- Drives the toothed slewing ring that turns a rack on its carrier.
- Datum: the gearbox's mounting face, heights along its shaft in mm.
- Slewing ring: module 2.5, 132 teeth, 20° pressure angle, teeth from 26.5 to 51.5. Shaft distance: 192.5.
- Shaft: 20 across, ending at 47, with a 6 mm key from 18 to 46.
- The plate that the gearbox hangs from reaches up to 15. The turning plate above starts at 54.5.
- Load: 1.26 kN at the pitch circle, either way, which is 35 Nm. Frequent starts with a 500 kg rack.
- It must not creep along the shaft and must come off for service.
- Greased; volume 50 a year.

The shaft distance sets 22 teeth: 2 × 192.5 / 2.5 − 132. The pitch circle is 55 mm and the tips reach 60.

The teeth are 23 wide, inside the slewing ring's 25, so small height errors cost no contact. Root stress is about 1260 / (23 × 2.5 × 0.33) = 66 MPa. Frequent reversals make wear the concern, so the 42CrMo4 is hardened after turning, hobbing and broaching. The bore is then ground to 20.

Below the teeth is a 36 mm hub, 12 high. It lifts the teeth to the ring's level when the pinion stands 1 mm above the plate. It also gives room for an M6 set screw, a quarter turn from the key, which stops creep and loosens for removal. The hob runs out freely over the smaller hub.

The key carries 3.5 kN on 28 × 2.5 mm, or 50 MPa.

The model, in CadQuery:

```python
"""Turn pinion. z = 0 is the underside of its hub, 16 above the gearbox's mounting face."""

import math
import cadquery as cq

LEAD_IN = 0.5


def polar(r, angle):
    return r * math.cos(math.radians(angle)), r * math.sin(math.radians(angle))


BACKLASH = 0.08
HYPOID_SHAFT = 20
HYPOID_KEY = 6
PINION_HUB = 12
PINION_HUB_D = 36
TURN_PINION_FACE = 23
TURN_MODULE = 2.5
TURN_TEETH = 22


def teeth(sketch, module, count):
    """An involute spur gear of 20 degrees, with a tooth on +x."""
    pitch_r, pressure = module * count / 2, math.radians(20)
    base_r, root_r, tip_r = pitch_r * math.cos(pressure), pitch_r - 1.25 * module, pitch_r + module
    form_r = max(base_r, pitch_r - 0.9 * module)

    def half(r):
        a = math.acos(base_r / r)
        return math.degrees((math.pi * module / 2 - BACKLASH) / (2 * pitch_r) + math.tan(pressure) - pressure - math.tan(a) + a)

    step = 360 / count
    foot = min(half(form_r) + math.degrees(0.38 * module / root_r), 0.47 * step)
    flank = [(root_r, foot), (0.7 * root_r + 0.3 * form_r, 0.7 * half(form_r) + 0.3 * foot),
             *((r, half(r)) for r in (form_r, (form_r + tip_r) / 2, tip_r))]
    sketch = sketch.moveTo(*polar(root_r, -foot))
    for k in range(count):
        rise, fall = ([polar(r, k * step + s * a) for r, a in flank] for s in (-1, 1))
        sketch = (
            sketch.threePointArc(rise[1], rise[2])
            .threePointArc(rise[3], rise[4])
            .threePointArc(polar(tip_r, k * step), fall[4])
            .threePointArc(fall[3], fall[2])
            .threePointArc(fall[1], fall[0])
            .lineTo(*polar(root_r, (k + 1) * step - foot))
        )
    return sketch.close()


def keyway(bore, width, depth, length):
    return cq.Workplane("XY").box(bore / 2 + depth, width, length, centered=(False, True, False))


def keyed_gear(module, count, bore, boss, boss_d, height, key, key_depth):
    hub = (
        cq.Workplane("XY")
        .circle(boss_d / 2)
        .circle(bore / 2)
        .extrude(height)
        .faces("<Z").edges().chamfer(LEAD_IN)
        .faces(">Z").edges(cq.selectors.RadiusNthSelector(0)).chamfer(LEAD_IN)
    )
    ring = cq.Workplane("XY", origin=(0, 0, boss)).circle(boss_d / 2 - 1)
    gear = teeth(ring, module, count).extrude(height - boss)
    return hub.union(gear).cut(keyway(bore, key, key_depth, height))


TURN_PINION = (TURN_MODULE, TURN_TEETH, HYPOID_SHAFT, PINION_HUB, PINION_HUB_D, PINION_HUB + TURN_PINION_FACE, HYPOID_KEY, 2.8)

# The set screw's hole, from the bore out through the +y side of the hub
set_screw = cq.Workplane("XZ", origin=(0, 0, PINION_HUB / 2)).circle(6 / 2).extrude(-PINION_HUB_D)

result = keyed_gear(*TURN_PINION).cut(set_screw)
```
